A bench's hinged front cover is a folded steel tray, open at its right end. Close that end. Here s runs down from the hinge edge and h outward from the cabinet's front.

- The tray's outside passes (s, h) = (0.2, 1.5), (8.6, 70), (393, 70), (433, 40) and (433, 1.5), in 1.2 mm sheet with 1.2 mm inner bends. The end finishes flush with it.
- The tray's lower lip stops 22 mm from the outer face.
- A bumper 8 mm across needs a seat facing the cabinet, 11 mm from the outer face at s = 403.
- The snap-in main switch sits at s = 282, h = 42. Its barrel is 19.7 mm; a key 1.8 mm wide reaches 10.85 mm from its centre toward the hinge. It catches behind 1.2 mm sheet.
- Loads: 5 N on the switch, about 17 N where a hand pulls, and 4 N on a tab welded inside at s = 380.
- 70% ethanol, 10 to 40 °C. 600 yearly.

The tray is welded and coated, so its end is the same DC01 sheet. The thickness of 1.2 mm is also what the switch's barbs need.

The outline follows the tray's inside, bevel included, 0.1 mm short of it for the weld. Its three corners, at both ends of the front face and at the bevel's lower end, are rounded to 1.2 mm, as the tray's bends are. The outer face then lies flush with the tray's edge.

Along the side toward the cabinet the sheet turns in by 20 mm. This flange gives the bumper its seat, with 5 mm of metal beyond it, and stiffens the long free edge. It ends 2 mm short of the tray's lower lip.

The switch gets a 20 mm hole with a 2.2 mm square notch on the hinge side. The notch holds the key, so the switch cannot turn as its rocker is pressed.

Laser cutting and one bend need no special tool at 600 a year.

The part in OpenSCAD (millimetres):

```openscad
// Right cover end. Here y = -s and z = h; x runs from the middle of the bench, and the outer face is at x = WIDTH / 2.

$fn = 96;

WIDTH = 1460;
SLOPE = 7;  // of the front, degrees
T = 1.2;  // sheet
R = 1.2;  // inner bend radius
GAP = 0.1;  // at welded edges
COVER_D = 70;
COVER_L = 433;
BEVEL_L = 40;
BEVEL_D = 30;
SEAM = 1.5;
FLANGE = 20;
FOOT = -5;  // the profile runs on below the sheet

SWITCH = [WIDTH / 2, -282, 42];
SWITCH_D = 20;
KEY = 2.2;
KEY_R = 0.3;

COVER_PATH = [
    [-FOOT * tan(SLOPE), FOOT],
    [-COVER_D * tan(SLOPE), COVER_D],
    [BEVEL_L - COVER_L, COVER_D],
    [-COVER_L, COVER_D - BEVEL_D],
    [-COVER_L, FOOT]
];

// The inside of the cover, seen along x
module profile() {
    offset(r = R) offset(delta = -(T + GAP + R)) polygon(COVER_PATH);
}

// A sheet bent up from the bottom flange to the end wall
module folded() {
    rotate([90, 0, 0])
        linear_extrude(3 * COVER_L, center = true)
            difference() {
                offset(r = R + T) bend_core();
                offset(r = R) bend_core();
            }
}

module bend_core() {
    translate([WIDTH / 2 - 2 * FLANGE, SEAM + T + R])
        square([2 * FLANGE - T - R, COVER_D]);
}

module switch_hole(depth = 4) {
    translate(SWITCH)
        rotate([90, 0, 90])
            linear_extrude(2 * depth, center = true) {
                circle(d = SWITCH_D);
                // for the switch's key
                translate([SWITCH_D / 2, 0])
                    offset(r = KEY_R) square(KEY - 2 * KEY_R, center = true);
            }
}

difference() {
    intersection() {
        translate([WIDTH / 2 - FLANGE, 0, 0])
            rotate([90, 0, 90])
                linear_extrude(FLANGE + 1) profile();
        folded();
    }
    switch_hole();
}
```
